Rear half of a DIN rail energy meter's case; 50,000 a year. Datum: rail centre, y up, z forward from the rear plane; mm.
- Rail 35 wide, lips 1 thick, their front at z 4. Meter: 500 g, centred 30 before the rail.
- Latch plate 13 x 1.6, rear face z 1.5, nose 9 wide, stroke 2.2; its barbs stop at y -34.5. Spring diameter 6, axis z 6.3, from y -33, 15 N.
- Board 83.6 x 76, rear face z 13; screws 2.2 x 8 at (-37.5, -9.5), (37.5, 12.5). Screwdrivers press at y ±35.5. The main terminal body at the lower end, PA6, is 84.3 wide and swells with damp.
- Wires, lower end: ten, pitch 8.5, z 18.7. Upper end: pitch 5.08, z 19.1; seven from x -35.56, two from 10.16, two from 30.48.
- Front half: 87.5 x 86 at z 31.5, lapping 1.5 inside; barbs 5 wide, top z 27.85, at x -29.75, -4.25, 29.75, both ends.
- Mains inside, +55 °C, V0.

The part must grip a rail, carry a board and guide 21 wires, so one moulding in PC V0 does it all, with slides for the end walls, latch guides and hooks. Walls are 1.5 mm, but 1.1 mm beside the main terminal body and 0.7 mm at the lap.

The weight tilts the top outward with 5 x 30 / 35 = 4.3 N. Two fixed hooks, each 10 mm long, take it at the upper lip. They reach 1.6 mm and leave a 1.1 mm slot for the 1 mm lip. The recess is 35.3 to 35.4 mm wide.

The floor lies at 9.5 mm, but steps down to the rail beside the latch. Both board posts stand in these wells, which gives room for pilot holes 7.5 mm deep. On the high floor a post would be only 2 mm tall.

A ledge under each terminal row carries the screwdriver's push. The wire mouths narrow at 30° a side; the main ones start at about 5.4 x 6.3 mm. A slotted rib seats the spring and stops the latch's barbs. Two more ribs end its stroke.

The part in build123d (millimetres):

```python
"""Base."""

from types import SimpleNamespace
from build123d import *

ADD, CUT, SIDES = Mode.ADD, Mode.SUBTRACT, (-1, 1)
WIDTH = 87.5
LENGTH = 86
FLOOR = 9.5
SEAM = 31.5
EDGE_R = 0.4
WALL, DRAFT, PLAY = 1.5, 0.6, 0.2
LAP = 1.5  # the halves overlap against dust
TONGUE = 5
BARB_TOP = 28
BARB_H = 2.3
RAIL_Z, RAIL_RECESS, RAIL_SLOT, HOOK_REACH, HOOK_L = 4, 35.3, 1.1, 1.6, 10
HOOK_Z = RAIL_Z - RAIL_SLOT
LATCH_W = 13
LATCH_NOSE = 9
LATCH_Z = 1.5
LATCH_T = 1.6
LATCH_TRAVEL = 2.2
GUIDE_BOTTOM, GUIDE_TOP, CHANNEL = LATCH_Z - PLAY / 2, LATCH_Z + LATCH_T + PLAY, LATCH_NOSE + 2 * PLAY
GUIDE_W, GUIDE_L = 4, 6
WELL_W = (WIDTH - WALL - CHANNEL) / 2  # the floor steps down to the rail on both sides of the latch's channel
WELLS = [(s * (CHANNEL + WELL_W) / 2, 0) for s in SIDES]
SPRING_D = 6
SPRING_FROM = -33
SPRING_TO = -20.6
BOARD_T = 1.6
POWER_Z = 13
POWER_TOP = POWER_Z + BOARD_T
POWER_SCREWS = [(-37.5, -9.5), (37.5, 12.5)]
BOSS_D = 4.8
PILOT_D = 1.9
PILOT_DEPTH = 7.5
TERMINAL_Y = 35.5
BAR_Z = 20.5
FUNNEL = 30
MAIN = SimpleNamespace(pitch=8.5, places=10, hole=5.4, mouth=(5.6, 6.5), thread=3, lead=0.5, shank=13, head=5, head_h=2, slot=0.8, slot_h=0.8, cross=3.2, throat=4.4,
                       sheet=1, width=6, length=5.2, opening=3.6, entry=2.7, bar_w=3.4, bar_t=1.5, pin_w=1.5, reach=5.2, drill=2.3)
AUX = SimpleNamespace(pitch=5.08, places=15, hole=4, mouth=(3.9, 5), thread=2, lead=0.4, shank=12, head=3.4, head_h=1.6, slot=0.5, slot_h=0.8, cross=0, throat=2.8,
                      sheet=0.6, width=3.9, length=5, opening=2.8, entry=1.8, bar_w=2.4, bar_t=1.2, pin_w=1.2, reach=4.7, drill=1.9)
for kind in (MAIN, AUX):
    kind.x = [(k - (kind.places - 1) / 2) * kind.pitch for k in range(kind.places)]
    kind.bar_top, kind.mouth_z = BAR_Z + kind.bar_t, BAR_Z - kind.opening / 2
    kind.cage_top = kind.bar_top + 4.6 * kind.sheet
    kind.lip = kind.bar_top + kind.shank + kind.head_h + PLAY
    kind.guard_w, kind.guard_end = kind.entry - 2 * PLAY, BAR_Z - 2 * kind.opening + PLAY
AUX_X = AUX.x[:7] + AUX.x[9:11] + AUX.x[13:]
ROWS = {-1: (MAIN, MAIN.x), 1: (AUX, AUX_X)}
CATCH_X = [MAIN.x[k] for k in (1, 4, 8)]


def pad(z0, z1, size, *places, r=0, taper=DRAFT, on=Plane.XY, mode=ADD):
    """Extrudes a circle (diameter), rectangle (x, y) or polygon at each place from z0 to z1; its draft narrows it on the way."""
    with BuildPart(mode=Mode.PRIVATE) as block:
        with BuildSketch():
            if isinstance(size, list):
                Polygon(*size, align=None)
            elif not isinstance(size, tuple):
                Circle(size / 2)
            elif r:
                RectangleRounded(*size, r)
            else:
                Rectangle(*size)
        extrude(amount=abs(z1 - z0), taper=taper if abs(z1 - z0) > 2 else 0)
    add([on.location * Pos(x, y, z0) * Rot(Y=180 * (z1 < z0)) * block.part for x, y in places or [(0, 0)]], mode=mode)


def prism(x0, x1, *corners, mode=ADD):
    """Extrudes a polygon of (y, z) corners from x0 to x1."""
    with BuildSketch(Plane.YZ.offset(x0)) as side:
        Polygon(*corners, align=None)
    extrude(side.sketch, abs(x1 - x0), dir=(1 if x1 > x0 else -1, 0, 0), mode=mode)


def base_room():
    with BuildPart() as room:
        pad(SEAM, FLOOR + WALL, (WIDTH - 2 * WALL, LENGTH - 2 * WALL))
        pad(SEAM, SEAM - LAP, (WIDTH - WALL + 0.1, LENGTH - WALL + 0.1))
        pad(SEAM, POWER_TOP - 1, (WIDTH - 2 * WALL + 0.8, 10), (0, -TERMINAL_Y))  # room for the main terminal body to swell
        pad(FLOOR + WALL, RAIL_Z + WALL, (WELL_W - 2 * WALL, RAIL_RECESS), *WELLS)
    return room.part


def end_openings(s, mode):
    # Wire funnels and catch windows of the lower (-1) or upper (1) end wall
    kind, row = ROWS[s]
    pad(-s * LENGTH / 2, -s * (LENGTH / 2 - WALL - 0.6), kind.mouth, *[(x, kind.mouth_z) for x in row], taper=FUNNEL, on=Plane.XZ, mode=mode)
    pad(BARB_TOP, BARB_TOP - BARB_H - PLAY, (TONGUE + 2 * PLAY, 4 * WALL), *[(x, s * LENGTH / 2) for x in CATCH_X], taper=0, mode=mode)


rail, room = RAIL_RECESS / 2, base_room()
with BuildPart() as base:
    pad(SEAM, 0, (WIDTH, LENGTH), r=2 * EDGE_R)
    pad(0, FLOOR, (WIDTH - 2 * WALL - 0.6, LENGTH + 2), mode=CUT)
    pad(FLOOR, 0, (WELL_W, RAIL_RECESS + 2 * WALL + PLAY), *WELLS)
    add(room, mode=CUT)
    # Recess and fixed hooks for the hat rail EN 60715
    pad(0, RAIL_Z, (WIDTH + 2, RAIL_RECESS + 0.1), mode=CUT)
    for s in SIDES:
        end = WIDTH / 2 - EDGE_R
        prism(s * end, s * (end - HOOK_L), (rail + 1, 0), (rail + 1, HOOK_Z), (rail - 0.2, HOOK_Z), (rail - HOOK_REACH + 0.4, HOOK_Z - PLAY),
              (rail - HOOK_REACH, HOOK_Z - 0.6), (rail - HOOK_REACH, 1), (rail - HOOK_REACH + 1, 0))
    # Spring seat, spring channel and guides of the latch
    pad(FLOOR, 0, (LATCH_W + 2 * (WALL + PLAY), WALL), (0, SPRING_FROM - WALL / 2))
    pad(FLOOR, 0, (GUIDE_W, GUIDE_L), *[(s * (CHANNEL + GUIDE_W) / 2, -rail - 0.5 - GUIDE_L / 2) for s in SIDES])
    stop = SPRING_TO - LATCH_TRAVEL
    pad(FLOOR, GUIDE_TOP, (1.8, stop - SPRING_FROM + 1), *[(s * (SPRING_D / 2 + PLAY + 0.9), (stop + SPRING_FROM - 1) / 2) for s in SIDES])
    pad(GUIDE_TOP, GUIDE_BOTTOM, (LATCH_W + 2 * PLAY, LENGTH / 2), (0, -LENGTH / 4), mode=CUT)
    # Wire funnels, windows for the catches and ledges under the terminals
    for s in SIDES:
        pad(FLOOR + WALL, POWER_Z, (WIDTH - WALL, 1.2), (0, s * TERMINAL_Y))
        end_openings(s, CUT)
    # Posts of the power board
    pad(RAIL_Z + WALL, POWER_Z, BOSS_D, *POWER_SCREWS)
    pad(POWER_Z, POWER_Z - PILOT_DEPTH, PILOT_D, *POWER_SCREWS, taper=0, mode=CUT)

result = base.part
```
